- Covers the mains and motor terminals of a servo drive. An electrician takes it off by hand, often, and it must not fall off in transport.
- Datum: x from the drive's left edge, y up from its bottom, z outward from the front face.
- Opening in the drive's front: x = 26 to 74, y = 50 to 198, open on the left. Ledges at z = -2 run along the right side and, from x = 32.2 to 50.7, along both ends. The walls at the two ends stop at z = -11.8, with free space behind them at x = 50.7 to 62.
- The terminal block's front is at z = -3, x = 39.6 to 66.6, y = 53 to 195.
- Wires leave to the left, in front of a heat sink edge at z = -12. A 12 mm test finger must not get in there.
- It should be flush with the front.
- Quantity: 5,000 a year. It must not feed a flame.

A lid that comes off by hand needs no screws to lose, so it is one moulding with its own snaps, in flame-retardant PC-ABS. The plate is 147.4 by 47.2 and 2 mm thick. It sits flush on the ledge with 0.3 of play and clears the terminal block by 1 mm.

On the left it turns back to z = -5. That leaves 7 mm to the heat sink's edge: room for the wires, but not for a 12 mm finger.

One hook at each end, 10 wide and about 1.3 thick, reaches behind the end wall and catches by about 0.7. A square catch would lock for good. The barb's back is a ramp of about 45 degrees, so a firm pull, which I estimate at 30 N, lets go; that is to be tested. The barb's front slopes too, so the cover pushes on. The hooks stay within 1.5 of the end faces and pass beside the terminal block.

CAD program (OpenSCAD, mm):

```openscad
// Terminal cover.

$fn = 96;

DRAFT = 1;

SINK_FRONT = 12;
FIN_H = 22;
BASE_T = 4;
DECK = FIN_H + BASE_T;
SEAM = 0.2;
DOOR_RIGHT = 74;
DOOR_SPAN = [50, 198];
DOOR_T = 2;
DOOR_RETURN = 5;
DOOR_PLAY = 0.3;
HOOK_W = 12;
DOOR_HOOK = 56;
DOOR_HOOK_W = 10;
DOOR_HOOK_T = 1.2;
COVER_LEFT = DECK + SEAM;
CORNER_R = 1.2;

x0 = COVER_LEFT + 0.3;
x1 = DOOR_RIGHT - DOOR_PLAY;
y0 = DOOR_SPAN[0] + DOOR_PLAY;
y1 = DOOR_SPAN[1] - DOOR_PLAY;

function lean(depth, angle = DRAFT) = depth * tan(angle);

// Along the depth, and outward from the cover's end; the barb's back is a ramp, which lets go at a pull of about 30 N.
module door_hook_profile() {
    catch = -SINK_FRONT + SEAM - 0.1;
    reach = DOOR_PLAY + 0.65;
    polygon([
        [-1, 0],
        [-DOOR_T, 0],
        [catch, 0.12],
        [catch - 0.8, reach],
        [catch - 1.3, reach],
        [catch - 3.5, -0.3],
        [catch - 3.5, -DOOR_HOOK_T + 0.1],
        [-1, -DOOR_HOOK_T - 0.2]
    ]);
}

// The hooks' width, which narrows with its draft down to z.
module door_hook_lane(z) {
    root = DOOR_HOOK_W / 2;
    tip = root - lean(-z);
    rotate([90, 0, 0])
        linear_extrude(6, center = true)
            polygon([[-root, 0], [-tip, z], [tip, z], [root, 0]]);
}

module door_hook() {
    intersection() {
        rotate([0, -90, 0])
            linear_extrude(2 * HOOK_W, center = true)
                door_hook_profile();
        door_hook_lane(-20);
    }
}

// The front plate and its return, with the outer corner rounded.
module door_section() {
    tilt = atan(0.1 / DOOR_RETURN);
    turn = 90 - tilt;
    cx = x0 + 0.1 + CORNER_R * tan(turn / 2);
    steps = $fn / 4;
    polygon(concat(
        [[x1, 0]],
        [for (i = [0:steps])
            let (a = 90 + turn * i / steps)
            [cx + CORNER_R * cos(a), -CORNER_R + CORNER_R * sin(a)]],
        [
            [x0, -DOOR_RETURN],
            [x0 + DOOR_T - 0.1, -DOOR_RETURN],
            [x0 + DOOR_T, -DOOR_T],
            [x1, -DOOR_T]
        ]
    ));
}

union() {
    translate([0, y1, 0])
        rotate([90, 0, 0])
            linear_extrude(y1 - y0)
                door_section();

    translate([DOOR_HOOK, y1, 0])
        door_hook();
    translate([DOOR_HOOK, y0, 0])
        mirror([0, 1, 0])
            door_hook();
}
```
